A camera head on an inspection robot pans and tilts on two servo-driven joints, and each needs a stub shaft that carries the servo's torque out through a sealed bearing to a folded yoke. Measured inwards from the yoke's outer face, the yoke is 3 mm thick with a 28.2 mm hole and three M3 threads on a 36 mm circle; a lip seal for a 28 mm shaft lies from 5 to 9 mm, and a bearing of 25 mm bore from 9 to 16 mm. At 16 mm comes the servo's horn, with a centring boss of 7.9 mm diameter and 2 mm height and four M2 threads on a 16 mm circle. The servo stalls at 4.1 N m, the outside is wet and silty, and ten are needed a year.

Bearing, seal and horn must all run true to one axis, so I turn this from 6061 bar with the journal, seal step, end face and pilot in one chucking.

The journal is 24.98 mm, so it slides into the bearing without a press. A 28 mm step carries the seal and stops against the bearing's inner ring. Bare 6061 is only about 100 HV, and silt under the lip would score it until the seal leaks. So I have the step hard-anodised 0.04 mm thick, to about 400 HV, and polished; it is turned to 27.96 mm first, as the coat adds 0.04 mm to the diameter, and the journal, end face and pilot are masked. A 42 mm flange, 3 mm thick, lies on the yoke.

An 8 mm blind pilot, 3 mm deep, centres the end on the horn's boss. Being blind, it lets no water through the middle. Four M2 screws run the whole length from counterbores in the flange, so the joint is undone from outside. Their 2.2 mm holes do lead from the wet side past the seal, so the screws' heads are bedded in non-setting sealant. At stall each carries 4.1 / (4 × 0.008) = 128 N, and each M3 in the yoke 4.1 / (3 × 0.018) = 76 N.

The model, in CadQuery:

```python
"""Trunnion. Drives the pan or the tilt axis: its end bears on the servo's horn, and a blind pilot centres it there."""

import math
import cadquery as cq

WALL = 3
CLEAR = {2: 2.2, 2.5: 2.9, 3: 3.4, 4: 4.5, 5: 5.5, 6: 6.6, 8: 9, 10: 11}
COUNTERBORE = {2: (4.3, 2), 2.5: (5, 2.7), 3: (6, 3.2)}
LEAD_IN = 0.5
SLIDE_FIT = 0.02
HORN_PCD = 16
HEAD_BEARING = (25, 37, 7, 28.8)  # 6805
HEAD_SEAL_W = 4  # lip seal G 28x37x4
HEAD_SEAT = HEAD_BEARING[2] + HEAD_SEAL_W
TRUNNION_FLANGE, TRUNNION_T, TRUNNION_STEP, TRUNNION_BORE, TRUNNION_PCD, TRUNNION_GAP = 42, 3, 28, 8, 36, 2  # the step is 28 over its hard-anodised coat
TRUNNION_L = WALL + TRUNNION_GAP + HEAD_SEAT
PILOT_L = 3


def ring_of(pcd, count, start=0):
    """Evenly spaced points on a bolt circle."""
    turns = [math.radians(start + 360 * k / count) for k in range(count)]
    return [(pcd / 2 * math.cos(a), pcd / 2 * math.sin(a)) for a in turns]


HORN_HOLES, TRUNNION_HOLES = ring_of(HORN_PCD, 4, 45), ring_of(TRUNNION_PCD, 3, 90)


def trunnion_blank(short):
    """z = 0 is the flange's underside. The seal runs on the step, and the journal slides into the bearing."""
    step, journal = TRUNNION_L - HEAD_BEARING[2] - short, (HEAD_BEARING[0] - SLIDE_FIT) / 2
    return (
        cq.Workplane("XY")
        .circle(TRUNNION_FLANGE / 2).extrude(TRUNNION_T)
        .faces(">Z").edges().chamfer(LEAD_IN)
        .faces("<Z").workplane().circle(TRUNNION_STEP / 2).extrude(step)
        .faces("<Z").edges().chamfer(LEAD_IN)
        .faces("<Z").workplane().circle(journal).extrude(TRUNNION_L - step)
        .faces("<Z").edges().chamfer(LEAD_IN)
        .faces(">Z").workplane().pushPoints(TRUNNION_HOLES).hole(CLEAR[3])
    )


trunnion = (
    trunnion_blank(0)
    .faces("<Z").workplane().hole(TRUNNION_BORE, PILOT_L)
    .faces("<Z").edges(cq.selectors.RadiusNthSelector(0)).chamfer(LEAD_IN)
    .faces(">Z").workplane().pushPoints(HORN_HOLES)
    .cboreHole(CLEAR[2], COUNTERBORE[2][0], COUNTERBORE[2][1])
)

result = trunnion
```
